Undriven wheels of a heavy rail cart each turn with a short axle in two bearings; 100 axles a year. Take the wheel's inner face as zero and count outward. The hub runs from 0 to 100, with a bore of 70 and a keyway 20 wide. The inner bearing lies from -72 to -41 and the outer one from 214 to 245, both with a bore of 65 and 31 wide. A pressed sleeve, bore 68 and 80 outside, fills the space between hub and outer bearing and carries a lip seal. Another seal of 80 runs between inner bearing and wheel. The rail pushes up with 41.5 kN at 45. Blind caps close both ends, with their floors at -82 and 257, so the axle should end soon after its bearings.

With 286 between the bearings' centres and the load 101.5 from the inner one, the bending is 41.5 x 101.5 x 184.5 / 286 = 2.7 kN m. In the 70 seat that is 81 MPa before the keyway, turning over with every revolution, so I choose C45 bar, turned and ground, rather than mild steel.

A solid collar of 80 stands between inner bearing and wheel. It stops both and gives the seal its track. On the outer side there can be no such collar, as the wheel has to pass; the seats step down instead from 70 to 68 for the sleeve and to 65 for the bearing, so each part is pressed only over its own length.

Circlips in grooves of 62 diameter hold the bearings. The groove takes 2.65 of the shaft beyond each bearing, and DIN 471 asks for 4.5 behind it to back the ring. An end of 7 mm would leave only 4.35, so each end reaches 7.2 beyond its bearing and leaves 4.55. That makes the axle 331.4 long, and it clears the inner cap's floor by 2.8 and the outer one's by 4.8. An 80 mm keyway takes the key that the hub is cut for.

The model, in FreeCAD:

```python
"""Stub axle. z counts from the cart's middle, so the wheel's inner face, the brief's zero, is at 505."""

import FreeCAD as App
import Part
from FreeCAD import Vector

RAIL_HEAD = 40
RAIL_X = 550
THICK = 20
INNER_X = 483
OUTER_X = 706
WHEEL_W = 100
FLANGE_T = 20
FLANGE_PLAY = 5
WHEEL_X = RAIL_X - RAIL_HEAD / 2 - FLANGE_PLAY - FLANGE_T  # back of the flange
JOURNAL_D, SPACER_SEAT_D, WHEEL_SEAT_D, COLLAR_D = 65, 68, 70, 80
BEARING_FIT, SPACER_FIT, WHEEL_FIT, LEAD_IN = 0.012, 0.05, 0.06, 1  # k6, r6 and s6 oversize; chamfer
BEARING_W = 31
BEARING_FLOAT = 2
GROOVE_D = 62
GROOVE_W = 2.65
GROOVE_EDGE = 7.2  # from bearing to shaft end; leaves 4.55 behind the groove, and DIN 471 asks for 4.5
WHEEL_KEY = dict(b=20, h=12, length=80, shaft=7.5, hub=4.9)  # DIN 6885 A
WHEEL_KEY_X = WHEEL_X + WHEEL_W / 2
SPIGOT_L = 19
COVER_SPIGOT = 12
BEARING_Z = COVER_SPIGOT - SPIGOT_L
SHIM_T = 4  # under each inner housing; 0 to 8 in steps of 2, to suit the beam as welded
INNER_FACE, OUTER_FACE = INNER_X - THICK - SHIM_T, OUTER_X + THICK
INNER_SHOULDER = INNER_FACE - BEARING_Z - BEARING_FLOAT
OUTER_SHOULDER = OUTER_FACE + BEARING_Z
AXLE_END = OUTER_SHOULDER + BEARING_W + GROOVE_EDGE
JOURNAL_START = INNER_SHOULDER - BEARING_W - GROOVE_EDGE
GROOVES = (INNER_SHOULDER - BEARING_W - GROOVE_W, OUTER_SHOULDER + BEARING_W)


def turn(corners):
    """Revolves a half section (radius, z) about z."""
    points = [Vector(r, 0, z) for r, z in corners]
    face = Part.Face(Part.makePolygon(points + points[:1]))
    return face.revolve(Vector(0, 0, 0), Vector(0, 0, 1), 360)


def shaft_keyway(key, d, z):
    """A closed keyway on the +x side of a shaft along z."""
    x, r = d / 2 - key["shaft"], key["b"] / 2
    low, high = z - key["length"] / 2 + r, z + key["length"] / 2 - r
    slot = Part.Wire([
        Part.LineSegment(Vector(x, r, low), Vector(x, r, high)).toShape(),
        Part.Arc(Vector(x, r, high), Vector(x, 0, high + r), Vector(x, -r, high)).toShape(),
        Part.LineSegment(Vector(x, -r, high), Vector(x, -r, low)).toShape(),
        Part.Arc(Vector(x, -r, low), Vector(x, 0, low - r), Vector(x, r, low)).toShape(),
    ])
    return Part.Face(slot).extrude(Vector(key["h"], 0, 0))


def axle_steps():
    """Diameter, start and end of each step, from the cart's middle outward."""
    hub_end = WHEEL_X + WHEEL_W
    return [(JOURNAL_D + BEARING_FIT, JOURNAL_START, INNER_SHOULDER), (COLLAR_D, INNER_SHOULDER, WHEEL_X),
            (WHEEL_SEAT_D + WHEEL_FIT, WHEEL_X, hub_end - 2), (SPACER_SEAT_D + SPACER_FIT, hub_end - 2, OUTER_SHOULDER - 2),
            (JOURNAL_D + BEARING_FIT, OUTER_SHOULDER - 2, AXLE_END)]


def axle_shaft():
    """Each step is led in on the side that its part comes from."""
    corners = []
    for d, start, end in axle_steps():
        r = d / 2
        corners += [(r - LEAD_IN, start), (r, start + LEAD_IN)] if start < WHEEL_X else [(r, start)]
        corners += [(r, end - LEAD_IN), (r - LEAD_IN, end)] if end > WHEEL_X else [(r, end)]
    shaft = turn([(0, JOURNAL_START), *corners, (0, AXLE_END)])
    for z in GROOVES:
        shaft = shaft.cut(turn([(GROOVE_D / 2, z), (WHEEL_SEAT_D / 2, z), (WHEEL_SEAT_D / 2, z + GROOVE_W), (GROOVE_D / 2, z + GROOVE_W)]))
    return shaft.cut(shaft_keyway(WHEEL_KEY, WHEEL_SEAT_D, WHEEL_KEY_X))


result = axle_shaft()
Part.show(result)
```
